- Raises and lowers the filling needle of an ampoule machine by 40 mm, once a turn.
- Shaft: 20 mm, 6 mm key, 22.5 rpm, about 1.5 million turns a year.
- Lever: its pivot lies 65 mm to the side of the shaft's axis and 44 mm above it. A roller 16 mm in diameter and 11 wide sits 65 mm from the pivot, over the shaft; the needle's rod rests on another at 130 mm.
- Timing from the point where the key is under the roller: needle up at 0 degrees, fully down at 95, where the shaft halts for dosing, and up again before 191, when the ampoules move.
- Load at the roller: 44 N, from spring and weight.
- A proximity sensor, 8 mm across, faces the cam's side 39 mm from the shaft's axis and needs one signal a turn. Seen from the other side, the lever's pivot lies to the left of the shaft, which turns counter-clockwise.
- Open and greased. 20 a year.

The roller sits halfway along the lever, so 40 mm at the needle is 20 mm at the cam. The profile runs between radii of 46 and 26 mm.

I let the needle fall over 65 degrees, rest until 125 and rise by 190. Harmonic curves start and end each move at zero speed; their jumps in acceleration do no harm at 22.5 rpm. At mid-stroke the profile climbs 27.7 mm per radian at a roller radius of 44, a pressure angle of about 32 degrees, which a pivoted lever takes well.

The plate is 10 mm thick under the 11 mm roller. A 36 mm hub, 14 long, lengthens the bore to 24 for the key and carries an M6 set screw. The roller never comes nearer than 26 mm to the axis, so it clears the hub by 8.

The high part covers the sensor and the low part uncovers it, so the cam is its own flag. It is milled from C45, broached, and induction hardened against wear.

The part in OpenSCAD (millimetres):

```openscad
// Needle cam. Z is the shaft's axis and points away from the sensor; X is up at 0 degrees.

$fn = 96;

PITCH_R = 70;
FILL_ANGLE = 210;
CAM_Y = -100;
CAM_Z = -166;
CAMSHAFT_D = 20;
CAM_T = 10;
CAM_HUB_D = 36;
CAM_HUB_L = 14;
ROLLER_R = 8;
PIVOT_Z = -122;
NEEDLE_TIMING = [65, 125, 190];
NEEDLE_Y = PITCH_R * sin(FILL_ANGLE);
NEEDLE_LIFT = 40;
NEEDLE_REACH = NEEDLE_Y - CAM_Y;  // pivot to cam roller, and cam roller to tip roller
eps = 0.01;

module hub_keyway(width, to, z0, z1) {
    translate([0, -width / 2, z0 - eps])
        cube([to, width, z1 - z0 + 2 * eps]);
}

// Of a lever whose tip stands at that share of its lift.
function lever_angle(reach, lift, height = 1) =
    asin((height - 0.5) * lift / (2 * reach));

// Share of the lift at a turn from 0 to 360 degrees.
function cam_height(turn, timing) =
    let (down = timing[0], rises = timing[1], up = timing[2])
    turn < down ? (1 + cos(180 * turn / down)) / 2
    : turn < rises ? 0
    : (1 - cos(180 * min(1, (turn - rises) / (up - rises)))) / 2;

function turned(p, a) =
    [p[0] * cos(a) - p[1] * sin(a), p[0] * sin(a) + p[1] * cos(a)];

// Centre of the roller, seen from the cam.
function centre(turn, reach, lift, timing, hand) =
    let (swing = lever_angle(reach, lift, cam_height((turn + 360) % 360, timing)))
    turned([PIVOT_Z - CAM_Z + reach * sin(swing), reach * (1 - cos(swing))], -hand * turn);

// Harmonic fall, dwell and rise for a roller on a lever; x points to the key, and hand is 1 where the cam turns about +Z.
module cam_outline(reach, lift, timing, hand) {
    polygon([
        for (turn = [0:359])
            let (
                step = centre(turn + 0.1, reach, lift, timing, hand)
                     - centre(turn - 0.1, reach, lift, timing, hand),
                way = step / norm(step)
            )
            centre(turn, reach, lift, timing, hand) + [way[1], -way[0]] * ROLLER_R * hand
    ]);
}

module cam(reach, lift, timing, hand) {
    top = CAM_T / 2 + CAM_HUB_L;
    difference() {
        union() {
            translate([0, 0, -CAM_T / 2])
                linear_extrude(height = CAM_T)
                    cam_outline(reach, lift, timing, hand);
            cylinder(d = CAM_HUB_D, h = top);
        }
        translate([0, 0, -CAM_T / 2 - eps])
            cylinder(d = CAMSHAFT_D, h = CAM_T + CAM_HUB_L + 2 * eps);
        hub_keyway(6, CAMSHAFT_D / 2 + 2.8, -CAM_T / 2, top);
        translate([0, 5, top - 6])
            rotate([-90, 0, 0])
                cylinder(d = 6, h = CAM_HUB_D / 2 - 5 + eps);
    }
}

cam(NEEDLE_REACH, NEEDLE_LIFT, NEEDLE_TIMING, 1);
```
